A bar rest on a squat rack moves up and down a 50 mm square post on a sleeve, of which 10,000 are needed a year, guided by two plastic bushes that push 22 mm into its ends. The bushes are 53.6 mm square, with 5.5 mm snap studs on two opposite sides 12.5 mm in from each end. Measured from the axis of a 10 mm locking pin that enters through one of those sides, a 50 mm square arm is welded to the lifter's face with its centre 21 mm up and a stay under it lands 49 to 53 mm down; the bar puts 1,472 N on the arm, up to 132 mm from the post's axis.

The bushes set the bore and the arm sets the length. I use S355 square tube, 60 × 60 × 3 mm, sawn, drilled and powder coated after welding. Its 54 mm bore takes the bushes with 0.4 mm of play, less the coat. That leaves no room for the bead that the tube's own weld leaves inside, so the tube must be bought with this bead trimmed flush.

It is 125 mm long with the pin at mid length. The arm's top is at +46 mm and the stay ends at -53 mm, so about 10 mm or more of face remains beyond each for welding.

The load tips the sleeve with 1,472 × 132 = 194 N·m. With the bushes' middles 103 mm apart, each pushes on the wall with 1.9 kN. The 3 mm wall is there for this, and its local bending is to be tested.

Two pairs of 6.5 mm holes take the studs. A single 11 mm hole in one wall passes the pin, which bears on it at 1,472 / (10 × 3) = 49 MPa.

The model, in OpenSCAD:

```openscad
// Slider sleeve.

$fn = 96;

SLIDER = 60;
THICK_WALL = 3; // welded tube to EN 10305-5
INSIDE_R = 1;
PIN_HOLE = 11;
STUD_HOLE = 6.5;
STUD_IN = 12.5; // from the sleeve's ends, for the snap studs of the bushes
SLIDER_L = 125;
STUD_Z = SLIDER_L / 2 - STUD_IN;

eps = 0.01;

module rounded_square(size, r) {
    offset(r = r)
        square(size - 2 * r, center = true);
}

module bore() {
    linear_extrude(height = SLIDER_L + 2 * eps, center = true)
        rounded_square(SLIDER - 2 * THICK_WALL, INSIDE_R);
}

module sleeve() {
    difference() {
        linear_extrude(height = SLIDER_L, center = true)
            rounded_square(SLIDER, THICK_WALL + INSIDE_R);

        bore();

        for (z = [-STUD_Z, STUD_Z])
            translate([0, 0, z])
                rotate([0, 90, 0])
                    cylinder(h = SLIDER + 2 * eps, d = STUD_HOLE, center = true);

        translate([SLIDER / 2 - THICK_WALL - eps, 0, 0])
            rotate([0, 90, 0])
                cylinder(h = THICK_WALL + 2 * eps, d = PIN_HOLE);
    }
}

sleeve();
```
